Instrument cables plug onto a thermocouple feedthrough by miniature flat-pin sockets (ASTM E1684). This part is the negative pin. Distances run outward from the end face of a ceramic insulator.

- Socket: takes a pin 3.2 mm wide and 0.8 mm thick, 12 mm deep. The positive pin is 2.4 mm wide, 7.9 mm away.
- The pin is carried by a 1.3 mm type K negative wire, which ends at 7.05 mm. The socket needs its full entry beyond that.
- The pin must not touch the ceramic, even when the wire shrinks at −100 °C.
- Plugging force: 10 N along the pin.
- It must add no thermocouple error and be recognisable as negative when unplugged.
- Make 6,000 a year.

The pin belongs to the measuring circuit, so it is stamped from Alumel strip, the alloy of its wire. The strip is 0.8 mm thick, as the socket asks, and a small die suits 6,000 a year.

The length is 19.5 mm: 7 mm lie along the wire and 12.5 mm stay free for the socket. Set on the wire with its root 0.05 mm off the ceramic, it leaves room for the wire to shrink.

Two spot welds join it, 1.2 and 3.8 mm from the root. Their electrode leaves dents 1.4 mm across and 0.1 mm deep.

The tip is rounded at 1.35 mm on both corners, leaving a 0.5 mm flat that finds the slot easily. A shallow notch in each edge, 4 mm from the tip, marks the pole. The 2.3 mm left between the notches carries 10 N at 5.5 MPa.

The part in build123d (millimetres):

```python
"""Negative blade."""

from build123d import *

STRIP = 0.8
MINUS_W = 3.2
BLADE_L = 19.5
TIP_FLAT = 0.5
CORNER_R = 0.4
NOTCH_AT = 4  # from the tip
NOTCH_L = 2.2
NOTCH_DEPTH = 0.6
NOTCH_R = 1
SPOTS_AT = (1.2, 3.8)  # from the root: the dents that the welding electrode leaves
SPOT_D = 1.4
SPOT_DEPTH = 0.1
MINUS_BLADE = dict(length=BLADE_L, width=MINUS_W, notched=True)
EYE_L = 5.5
EYE_W = 5
EYE_HOLE_D = 2.5


def contact_corners(length, width, notched=False, eye=False):
    """(x, y, radius) round a strip from its root along +X. Notches mark the negative pole; eye adds a screw eye behind the root, which this blade doesn't have."""
    edge = width / 2
    side = [(-EYE_L, EYE_W / 2, CORNER_R), (0, EYE_W / 2, CORNER_R)] if eye else []
    side.append((0, edge, CORNER_R))
    if notched:
        x = length - NOTCH_AT
        side += [(x - NOTCH_L / 2, edge, CORNER_R), (x, edge - NOTCH_DEPTH, NOTCH_R), (x + NOTCH_L / 2, edge, NOTCH_R)]
    side.append((length, edge, edge - TIP_FLAT / 2))
    return [(x, -y, r) for x, y, r in side] + side[::-1]


def make_contact(length, width, notched=False, eye=False):
    corners = contact_corners(length, width, notched, eye)
    with BuildPart() as contact:
        with BuildSketch():
            with BuildLine():
                FilletPolyline(*[(x, y) for x, y, _ in corners], radius=[r for *_, r in corners], close=True)
            make_face()
        extrude(amount=STRIP)
        if eye:
            with Locations((-EYE_L / 2, 0, STRIP)):
                Hole(EYE_HOLE_D / 2)
    return contact.part


sizes = MINUS_BLADE

with BuildPart() as blade:
    add(make_contact(**sizes))
    with Locations(*[(x, 0, STRIP) for x in SPOTS_AT]):
        Hole(SPOT_D / 2, SPOT_DEPTH)

result = blade.part
```
